A spacer between a finned motor and its terminal box. The motor's leads pass through it.
- Motor side: flat pad, 56 mm square, with a 48 mm square opening and M4 threads on a 50 mm square. Round each thread the pad has a land 11 mm across, which stands out past its edge and into the opening.
- Box side: flat floor with a 41 mm square opening and 4.5 mm holes on the same 50 mm square.
- The box must stand at least 9 mm off the pad, so that air reaches the fins behind it.
- A rubber gasket lies on each side: 1.5 mm thick, with 7.4 mm screw holes, to be squeezed by a fifth.
- Box and motor must be joined electrically for the protective earth.
- Splashed with coolant; the motor side reaches about 100 °C. IP54.
- 6,000 a year.

Two jobs meet at the screws: they must squeeze the gaskets by a set amount and carry the earth. Four collars do both. Each is 7.2 mm across, passes through the gaskets' holes and stands 1.2 mm out of either face. When the screws are tight the collars touch pad and box, and each 1.5 mm gasket is held at 1.2 mm.

The frame is 7 mm high, so the box stands 9.4 mm off the pad. It is 60 mm square outside with ears round the screws, and its wall is about 6 mm wide to give the gaskets a seat. The opening starts at 48 mm, like the pad's.

It is die-cast in A380, which conducts and stands the heat. Outside, opening and screw holes have draft for a straight pull, and the holes are cored, so nothing is machined. It is painted with the collars masked, since paint would break the earth path. Motor and box are painted too, so the pad and the box's floor must also be masked where the collars touch.

CAD program (OpenSCAD, mm):

```openscad
// Box base. Bare collars pass through both gaskets: they set the squeeze, and earth base and motor to the box.
// z = 0 is the frame's face toward the motor, 1.2 mm off the pad; z runs toward the box.

$fn = 96;

M4_CLEAR = 4.5;
CAST_DRAFT = 2;
PAD_EAR = 5.5;
PAD_OPEN = 48;
PAD_PITCH = 50;
GASKET_GAP = 1.2;
BASE_SIDE = 60;
BASE_EAR = 7.5;
BASE_H = 7;
BASE_COLLAR = 7.2;
FILLET = 2;
eps = 0.01;

function corners(pitch) = [for (p = [[1, 1], [-1, 1], [-1, -1], [1, -1]]) p * pitch / 2];

function arc(centre, r, from, to, steps) =
    [for (i = [0 : steps]) let (a = from + (to - from) * i / steps) centre + r * [cos(a), sin(a)]];

// A square with an ear (s = 1), or a notch (s = -1), at each of the pad's four screws, drawn in by inset.
function eared(side, ear, s, inset) =
    let (
        p = PAD_PITCH / 2,
        x = side / 2 + s * FILLET,
        y = p - sqrt(pow(ear + FILLET, 2) - pow(p - x, 2)),
        a = atan2(p - y, p - x),
        r = FILLET + s * inset,
        corner = concat(
            arc([x, y], r, s > 0 ? 180 : 0, a, $fn / 8),
            arc([p, p], ear - s * inset, a - s * 180, 270 - a, $fn / 2),
            arc([y, x], r, 90 - a, -s * 90, $fn / 8)
        )
    )
    [for (q = [0 : 90 : 270], v = corner)
        [v.x * cos(q) - v.y * sin(q), v.x * sin(q) + v.y * cos(q)]];

// The eared outline from z0 to z1, true to size at z = 0 and narrowing upwards.
module drafted(side, ear, s, draft, z0, z1) {
    low = eared(side, ear, s, z0 * tan(draft));
    high = eared(side, ear, s, z1 * tan(draft));
    n = len(low);
    polyhedron(
        points = concat([for (v = low) [v.x, v.y, z0]], [for (v = high) [v.x, v.y, z1]]),
        faces = concat(
            [[for (i = [0 : n - 1]) i]],
            [[for (i = [n - 1 : -1 : 0]) n + i]],
            [for (i = [0 : n - 1]) [i, n + i, n + (i + 1) % n]],
            [for (i = [0 : n - 1]) [i, n + (i + 1) % n, (i + 1) % n]]
        ),
        convexity = 6
    );
}

module base() {
    difference() {
        union() {
            difference() {
                drafted(BASE_SIDE, BASE_EAR, 1, CAST_DRAFT, 0, BASE_H);
                drafted(PAD_OPEN, PAD_EAR, -1, 2 * CAST_DRAFT, -eps, BASE_H + eps);
            }
            for (c = corners(PAD_PITCH))
                translate([c.x, c.y, -GASKET_GAP])
                    cylinder(d = BASE_COLLAR, h = BASE_H + 2 * GASKET_GAP);
        }
        for (c = corners(PAD_PITCH))
            translate([c.x, c.y, -GASKET_GAP - eps])
                cylinder(r1 = M4_CLEAR / 2 + 0.3, r2 = M4_CLEAR / 2, h = BASE_H + 2 * GASKET_GAP + 2 * eps);
    }
}

base();
```
